The door of an outdoor battery cabinet closes against a frame all round and must keep out water jets (IP66). This part seals one upright side; two are used per cabinet.

- It sits on the door's flat, powder-coated inner face and presses on the frame's lip. With the door shut, the faces are 5 mm apart; on the locks' side the gap may grow to 5.6 mm.
- Its centre line runs 18 mm inside the cabinet's outer edge. The lip is flat from 14.2 to 19.2 mm inside that edge.
- At both ends it meets the seal of the top or bottom side at a right angle. The centre lines cross 764 mm apart.
- A stiffener on the door leaves 9 mm of room inward of the centre line.
- The whole seal is 2,656 mm long. The locks and hinges are laid out for 266 N, so it may push with 0.1 N/mm.
- Volume: 2,000 a year.

A low push over a large squeeze calls for a hollow section. I use a D-shaped profile of skinned, closed-cell EPDM sponge, 12 mm wide and 8 mm high, with a 1.2 mm wall. EPDM stands outdoor use, and the skin and closed cells keep water out.

At a gap of 5 mm it is squeezed by 3 mm, or 37.5%; at 5.6 mm by 2.4 mm, still 30%. The hollow is 5.6 mm high, so its walls don't meet. I estimate the push at 0.1 N/mm, which makes 764 × 0.1 = 76 N for this side and is still to be measured.

That estimate holds only if air can leave the hollow, and the bonded corners would shut it in. Even if the hollow lost only a fifth of its volume, the pressure in it would rise by 0.25 bar, or 0.025 N/mm². Over the lip's 5 mm flat that adds 0.125 N/mm, which makes about 0.23 N/mm, over twice what the locks and hinges are laid out for. So two 2 mm vent holes run through the inward wall, 3.5 mm above the base and 200 mm to either side of the middle. I ask the designer of the top and bottom lengths for the same two holes in each, as adhesive may block the hollow at the corners. The holes open to the dry side, so they let no water past the seal.

The flat base gives 12 mm of width for the adhesive, and the round crown lands on the lip's flat.

Both ends are mitred at 45°, 764 mm apart on the centre line, and bonded to the neighbouring lengths. The seal is then closed at the corners. Extruded profile cut to length needs no mould for the frame.

The part in OpenSCAD (millimetres):

```openscad
// Door gasket, drawn lying along x: x = 0 is the middle of its length, y = 0 its centre line, z = 0 the door's inner face.
// +y points to the cabinet's outer edge.

$fn = 96;

HEIGHT = 800;
GASKET_T = 8;
// a hollow D, with its crown on the lip's flat
GASKET_W = 12;
GASKET_WALL = 1.2;
GASKET_INSET = 18;
// vents through the inward wall: across, to either side of the middle, and above the base
VENT_D = 2;
VENT_X = 200;
VENT_Z = 3.5;

length = HEIGHT - 2 * GASKET_INSET;
eps = 1;

module gasket_outline() {
    difference() {
        union() {
            translate([0, GASKET_T - GASKET_W / 2])
                circle(r = GASKET_W / 2);
            translate([-GASKET_W / 2, 0])
                square([GASKET_W, GASKET_T - GASKET_W / 2]);
        }
        translate([-GASKET_W / 2, -GASKET_W])
            square(GASKET_W);
    }
}

// A hollow D of skinned, closed-cell EPDM sponge with an adhesive back, at its free height; squeezed, and with its hollow vented, it should push with about 0.1 N a mm (an estimate).
module gasket_section() {
    difference() {
        gasket_outline();
        offset(delta = -GASKET_WALL)
            gasket_outline();
    }
}

module mitred_length() {
    intersection() {
        rotate([90, 0, 90])
            linear_extrude(height = length + 2 * GASKET_W, center = true)
                gasket_section();

        // 45 degree mitres at both ends
        translate([0, 0, -eps])
            linear_extrude(height = GASKET_T + 2 * eps)
                polygon([
                    [-length / 2 + GASKET_W, -GASKET_W],
                    [length / 2 - GASKET_W, -GASKET_W],
                    [length / 2 + GASKET_W, GASKET_W],
                    [-length / 2 - GASKET_W, GASKET_W]
                ]);
    }
}

// The vents let the air out of the hollow to the dry side, since the bonded corners close its ends.
module gasket() {
    difference() {
        mitred_length();
        for (x = [-VENT_X, VENT_X])
            translate([x, 0, VENT_Z])
                rotate([90, 0, 0])
                    cylinder(d = VENT_D, h = GASKET_W / 2 + eps);
    }
}

gasket();
```
